At the outer end of a lifting arm, an upright pin turns in this housing and carries the second half of the arm. Dimensions are from the housing's top face, on the pin's axis.

- The arm's beam, 50 wide, meets the outside from 5 to 105 down.
- A brace, 50 wide, rises to it at 12° and meets it from about 114 to 145 down. Beam and brace are joined for good.
- The pin runs in two taper bearings, 35 × 55 × 14, their outer rings pressed in from the two ends. Outside each sits a lip seal 45 × 55 × 7.
- A spacer, 42 in outside diameter, lies between the inner rings.
- The pin brings 1.48 kN m of bending and 1.0 kN of weight.
- Grease must be renewable without stripping the joint.

The arm works in dust. Yearly need: 300.

The beam and brace set the length. The brace's weld ends near 145 down, so I make the housing 150 long. That also spreads the bearings to about 120 between centres, so the moment loads each with 1.48 / 0.12 = 12 kN.

I turn it from thick S355 tube, 65 outside. Bearing and seal share a 55 outside diameter, so each end needs a single bore, 22 deep: 14 for the bearing, 7 for the seal and 1 between. The bore is 0.04 under size to grip the ring, and 5 of wall stands round it.

Between the seats the bore is 50, which leaves a 2.5 shoulder for each outer ring and clears the spacer. Welding pulls a thin housing out of round, so both seats are fine-bored after it. An M6 hole halfway down, on the side away from the beam, takes a grease nipple and feeds both bearings.

The part in build123d (millimetres):

```python
"""Elbow sleeve. Beam and brace meet it from -X."""

from build123d import *

M6 = (6, 1)
LEAD = 1  # lead-in chamfer of bores and shaft ends
CUP_TIGHT = 0.04
SLEEVE_D, SLEEVE_L, SLEEVE_BORE, SLEEVE_SEAT = 65, 150, 50, 22
B32907 = (35, 55, 14, 14, 11.5, 0.6)  # ISO 355: bore, outside, widths overall, of inner and of outer ring, and the inner ring's corner
UP = (Align.CENTER, Align.CENTER, Align.MIN)


def half_section(outline):
    """(radius, z) points, to be revolved about Z."""
    with BuildSketch(Plane.XZ) as sketch:
        Polygon(*outline, align=None)
    return sketch.sketch


def housing_outline(outside, length, bores, seats, depths):
    """A bearing housing that hangs from z = 0, with a seat in each end; each pair is (above, below)."""
    R, (r0, r1), (s0, s1), (top, low) = outside / 2, [d / 2 for d in bores], [d / 2 for d in seats], depths
    return [(s1 + LEAD, -length), (R - LEAD, -length), (R, LEAD - length), (R, -LEAD), (R - LEAD, 0), (s0 + LEAD, 0), (s0, -LEAD), (s0, -top),
            (r0, -top), (r1, low - length), (s1, low - length), (s1, LEAD - length)]


SLEEVE_OUTLINE = housing_outline(SLEEVE_D, SLEEVE_L, [SLEEVE_BORE] * 2, [B32907[1] - CUP_TIGHT] * 2, [SLEEVE_SEAT] * 2)

with BuildPart() as part:
    revolve(half_section(SLEEVE_OUTLINE), Axis.Z)
    with Locations(Plane.YZ.shift_origin((0, 0, -SLEEVE_L / 2))):
        Cylinder(M6[0] / 2, SLEEVE_D, align=UP, mode=Mode.SUBTRACT)

result = part.part
```
